A track's free wheel turns on this fixed axle, which slides to tighten the track.

- Datum: the outer face of the robot's wall, 4.76 mm thick, measured outward.
- The wall has a slot 14.2 mm wide, with 15 mm of travel. An M8 bolt from inside clamps the axle anywhere along it.
- The body is sealed: no water may pass the slot in any position.
- The wheel has two bearings, 20 x 42 x 12. With the tube between them, their inner rings reach from 14.3 to 95.7, and an M8 bolt with a 23 mm washer must clamp them.
- The wheel's inner guide disc starts at 12.5, with a 37 mm hole.
- Load: 600 N of belt pull at 55.
- 600 a year, washed daily.

Everything here is round and on one axis, so the axle is turned from 6061-T6 bar.

A 13.8 mm tongue, 4 mm long, guides it in the slot. Next comes the foot. With the axle at one end of its travel, the slot reaches 15 + 7.1 = 22.1 mm from the axis. A 46 mm land therefore covers it everywhere. Round the land, the 56 mm rim stands 1.2 mm off the wall and squeezes a 1.5 mm rubber ring, which slides along with it.

A 26 mm shoulder passes through the guide disc and stops the first bearing at 14.3 mm. The 20 mm seat ends at 94.7 mm, 1 mm short of the bearings, so that the washer clamps their rings and not the axle.

Both ends are tapped M8, 19 mm deep. The weakest section is at the shoulder, where the inner thread still reaches: 600 x 40.7 / 765 = 32 MPa. Aluminium carries that easily.

The model, in FreeCAD:

```python
"""Idler axle."""

import FreeCAD as App
import Part
from FreeCAD import Vector

Z = Vector(0, 0, 1)
EDGE = 0.5  # lead-in chamfer of turned pieces
PITCH = {8: 1.25}
B6004 = (20, 42, 12)
TUB_X = 162
TRACK_X = 217
TRACK_W = 80
WHEEL_W = TRACK_W + 2
WHEEL_IN, WHEEL_OUT = TRACK_X - WHEEL_W / 2, TRACK_X + WHEEL_W / 2
SLOT_W = 14.2
IDLER_LAND, IDLER_FOOT, IDLER_SEAL_GAP = 46, 56, 1.2


def contour(start, steps, edge=EDGE):
    """Radius and z along a turned skin; steps: (diameter, z at which it ends). Each outer corner is chamfered."""
    points = []
    for k, (d, end) in enumerate(steps):
        first, last = (not 0 <= n < len(steps) or d - steps[n][0] > 2 * edge for n in (k - 1, k + 1))
        points += [(d / 2 - edge, start), (d / 2, start + edge)] if first else [(d / 2, start)]
        points += [(d / 2, end - edge), (d / 2 - edge, end)] if last else [(d / 2, end)]
        start = end
    return points


def turned(skin):
    """A solid of revolution about Z; skin: (radius, z), closed along the axis."""
    points = [(0, skin[0][1]), *skin]
    if skin[-1][0] > 0:
        points.append((0, skin[-1][1]))
    points.append(points[0])
    wire = Part.makePolygon([Vector(r, 0, z) for r, z in points])
    return Part.Face(wire).revolve(Vector(0, 0, 0), Z, 360)


def tapped(start, way, size, depth):
    """The space of a tapped hole on the axis, from z = start; way: 1 up, -1 down."""
    r = round(size - PITCH[size], 1) / 2
    drilled = depth + 3 * PITCH[size]
    wall = [(size / 2, 0), (size / 2, depth), (r, depth), (r, drilled), (0, drilled + 0.6 * r)]
    return turned([(x, start + way * z) for x, z in wall])


IDLER_OUTSIDE = contour(-4, [(SLOT_W - 0.4, 0), (IDLER_LAND, IDLER_SEAL_GAP), (IDLER_FOOT, 6), (26, WHEEL_IN + 0.3 - TUB_X), (B6004[0] - 0.01, WHEEL_OUT - 1.3 - TUB_X)])
IDLER_HOLES = [tapped(IDLER_OUTSIDE[end][1], way, 8, 19) for end, way in ((0, 1), (-1, -1))]

axle = turned(IDLER_OUTSIDE)
for hole in IDLER_HOLES:
    axle = axle.cut(hole)

result = axle
Part.show(result)
```
